- Spaces a pump case 0.5 mm off its gearbox. Changing the pair moves the chamber against both rotors together, so the two must match in thickness.
- One lies on the upper lug and one, turned half round, on the lower.
- Datum: middle of the gearbox front, Y up; upper lug.
- Lug face: 119 mm wide, from about Y 53 up to 90.5, its upper edge falling away on a 95 mm radius beyond X ±24.
- An 82 mm bore centred at (0, 32) cuts into the lug and must stay open.
- M6 screws at (±41, 75) clamp through the shim.
- An 8 mm dowel at (20, 80) locates the case, not the shim.
- Wet with flush and hose water.
- 600 a year.

Rolled sheet already has the accuracy this needs, so I take 0.5 mm stock and cut it without touching its faces. Two shims from one sheet match. In water, between a stainless case and a gearbox, 304 is the safe choice.

The outline copies the lug, so the screws clamp over the whole face and the case can't rock. The 82 mm bore is cut out of its lower edge. The screw holes are 6.6 mm. The dowel hole is 9 mm, so the shim never fights the dowel.

Turned half round, the same outline fits the lower lug, so one laser program serves both.

The model, in FreeCAD:

```python
"""Shim."""

import math
import FreeCAD as App
import Part
from FreeCAD import Vector

CENTRES = 64
SHAFTS = [(0, -CENTRES / 2), (0, CENTRES / 2)]  # drive shaft below, lay shaft above
CLEAR = {4: 4.5, 6: 6.6, 8: 9, 10: 11}  # ISO 273
CASE_H = 186
ARCH_R = 95
CASE_SCREWS = [(x, y) for x in (-41, 41) for y in (-75, 75)]
DOWELS = [(-20, -80), (20, 80)]
DOWEL_D = 8
SHIM_T = 0.5  # moves the chamber against both rotors at once
LUG_W = 119
LUG_FROM = 53.5
LUG_TOP = 90.5
LUG_R = 11
DRAFT, BLEND = 1.5, 3
LUG_RISE = LUG_W / 2 * math.tan(math.radians(DRAFT))
LANTERN_D = 82


def arched(width):
    """The outline of cover, case and gearbox lugs."""
    body = Part.makeBox(width, 2 * CASE_H, SHIM_T, Vector(-width / 2, -CASE_H, 0))
    for s in (1, -1):
        body = body.common(Part.makeCylinder(ARCH_R, SHIM_T, Vector(0, s * (ARCH_R - CASE_H / 2), 0)))
    return body


def lug():
    side = [(0, LUG_FROM - LUG_RISE), (LUG_W, LUG_FROM + LUG_RISE), (LUG_W, LUG_TOP - 2 * LUG_RISE), (0, LUG_TOP)]
    points = side + [(-x, y) for x, y in side[2:0:-1]]
    wire = Part.makePolygon([Vector(x, y, 0) for x, y in points + points[:1]])
    body = arched(LUG_W).common(Part.Face(wire).extrude(Vector(0, 0, SHIM_T)))

    def corners(shape):
        return [e for e in shape.Edges
                if e.BoundBox.ZLength > SHIM_T / 2 and abs(e.CenterOfMass.x) > LUG_W / 2 - 1]

    upper = [e for e in corners(body) if e.CenterOfMass.y > LUG_FROM + 1]
    body = body.makeFillet(LUG_R, upper)
    lower = [e for e in corners(body) if e.CenterOfMass.y < LUG_FROM + 1]
    return body.makeFillet(BLEND + 1, lower)


def hole(diameter, x, y):
    return Part.makeCylinder(diameter / 2, SHIM_T + 2, Vector(x, y, -1))


shim = lug().cut(hole(LANTERN_D, *SHAFTS[1]))
for x, y in CASE_SCREWS:
    shim = shim.cut(hole(CLEAR[6], x, y))
for x, y in DOWELS:
    shim = shim.cut(hole(CLEAR[DOWEL_D], x, y))

result = shim
Part.show(result)
```
